A carousel full of tools hangs on this shaft and is turned by it. Heights count upwards from the face where the hub is bolted on.

The hub has a 50 mm bore and six M8 screws from below on a 78 mm circle, reaching 9 mm in. A fixed housing begins at 14 mm, with a 61 mm hole at its mouth. Two bearings with 40 mm bore sit at 19 to 34 mm and 48.5 to 63.5 mm, with a spacer between them. An M40 x 1.5 lock nut, 11 mm high, clamps them.

From above comes a gearbox shaft, 22 mm, its tip at 40 mm. Its 6 mm key stands 2.5 mm proud, with 26 mm of straight length between 44 and 76 mm. The shaft is drawn in by a screw from below.

It sees 130 N m in both directions, 370 N of weight and 23 N m of tilt. 300 a year.

The key decides the material. 130 N m at 11 mm radius is 11.8 kN, on 2.5 x 26 mm of key flank: about 180 MPa. C45 takes that; aluminium would leave little margin. The keyway is 5.97 mm wide, a tight fit, since the drive reverses.

The piece is turned from bar, with a 96 x 13 mm flange for the six M8 threads and a 49.9 mm spigot to centre the hub. A 47 mm shoulder at 19 mm takes the clamping force from the inner rings. The bearing seat is ground to 40.01 mm.

Both bearings must first pass the thread, so its crests are cut down to 39.9 mm, and a short cone leads onto the seat. Reliefs 3 mm wide give the grinding wheel and the threading tool room to run out.

The shaft is hollow for the drawing-in screw: 22 mm over the upper 45 mm, then 30 mm. Blackened.

CAD program (FreeCAD, mm):

```python
"""Spindle."""

import math

import FreeCAD as App
import Part
from FreeCAD import Vector

FORK_T = 15
EDGE = 0.8
DISC_T = 15
HUB_H = 54
HUB_BORE = 50
HUB_PCD = 78
HUB_SCREWS = 6
FIT = 0.1  # comes off the spigot, with room for the anodising in the hub's bore
DISC_Z = FORK_T
HUB_Z = DISC_Z + DISC_T
SPINDLE_Z, SPINDLE_FLANGE_T, RUNNING_GAP = HUB_Z + HUB_H, 13, 1
HOUSING_D = 96
HOUSING_Z = SPINDLE_Z + SPINDLE_FLANGE_T + RUNNING_GAP
BEARING_W = 15
LIP_T = 5
SPACER_H = 14.5
JOURNAL_D, LEAD_IN_D, LEAD_IN, SHOULDER_D, SPINDLE_SPIGOT = 40.01, 39.4, 1.2, 47, 5  # journal ground to k5
NUT_H = 11
NUT_PITCH = 1.5
THREAD_D = 39.9
UNDERCUT_D = 37.6
UNDERCUT_W = 3
KEYED_L, KEYWAY_W, KEYWAY_TO, SPINDLE_RELIEF_D = 45, 5.97, 13.8, 30  # keyed hub 22, DIN 6885, keyway 6 P9 as the drive reverses
BEARING_ZS = [HOUSING_Z + LIP_T + k * (BEARING_W + SPACER_H) for k in (0, 1)]
NUT_Z = BEARING_ZS[1] + BEARING_W
SHOULDER_H, JOURNAL_H, SPINDLE_H = BEARING_ZS[0] - SPINDLE_Z, NUT_Z - 1 - SPINDLE_Z, NUT_Z + NUT_H + 1.5 - SPINDLE_Z
SHAFT_D = 22
HUB_HOLES = [
    Vector(HUB_PCD / 2 * math.cos(2 * math.pi * k / HUB_SCREWS), HUB_PCD / 2 * math.sin(2 * math.pi * k / HUB_SCREWS), 0)
    for k in range(HUB_SCREWS)
]

# half section, as (radius, z)
spigot_r = (HUB_BORE - FIT) / 2
section = [
    (SPINDLE_RELIEF_D / 2, -SPINDLE_SPIGOT),
    (spigot_r - EDGE, -SPINDLE_SPIGOT),
    (spigot_r, -SPINDLE_SPIGOT + EDGE),
    (spigot_r, 0),
    (HOUSING_D / 2 - EDGE, 0),
    (HOUSING_D / 2, EDGE),
    (HOUSING_D / 2, SPINDLE_FLANGE_T - EDGE),
    (HOUSING_D / 2 - EDGE, SPINDLE_FLANGE_T),
    (SHOULDER_D / 2, SPINDLE_FLANGE_T),
    (SHOULDER_D / 2, SHOULDER_H),
    (UNDERCUT_D / 2, SHOULDER_H),
    (UNDERCUT_D / 2, SHOULDER_H + UNDERCUT_W),
    (JOURNAL_D / 2, SHOULDER_H + UNDERCUT_W),  # shaft seat 6008
    (JOURNAL_D / 2, JOURNAL_H - LEAD_IN),
    (LEAD_IN_D / 2, JOURNAL_H),
    (UNDERCUT_D / 2, JOURNAL_H),
    (UNDERCUT_D / 2, JOURNAL_H + UNDERCUT_W),
    (THREAD_D / 2, JOURNAL_H + UNDERCUT_W),  # thread for the lock nut
    (THREAD_D / 2, SPINDLE_H - NUT_PITCH),
    (THREAD_D / 2 - NUT_PITCH, SPINDLE_H),
    (SHAFT_D / 2 + EDGE, SPINDLE_H),
    (SHAFT_D / 2, SPINDLE_H - EDGE),
    (SHAFT_D / 2, SPINDLE_H - KEYED_L),
    (SPINDLE_RELIEF_D / 2, SPINDLE_H - KEYED_L),
]
points = [Vector(r, 0, z) for r, z in section]
profile = Part.Face(Part.makePolygon(points + points[:1]))
spindle = profile.revolve(Vector(0, 0, 0), Vector(0, 0, 1), 360)

keyway = Part.makeBox(KEYWAY_TO, KEYWAY_W, KEYED_L, Vector(0, -KEYWAY_W / 2, SPINDLE_H - KEYED_L))
spindle = spindle.cut(keyway)
for p in HUB_HOLES:  # tapped M8
    spindle = spindle.cut(Part.makeCylinder(8 / 2, SPINDLE_FLANGE_T + 2, p - Vector(0, 0, 1)))

result = spindle
Part.show(result)
```
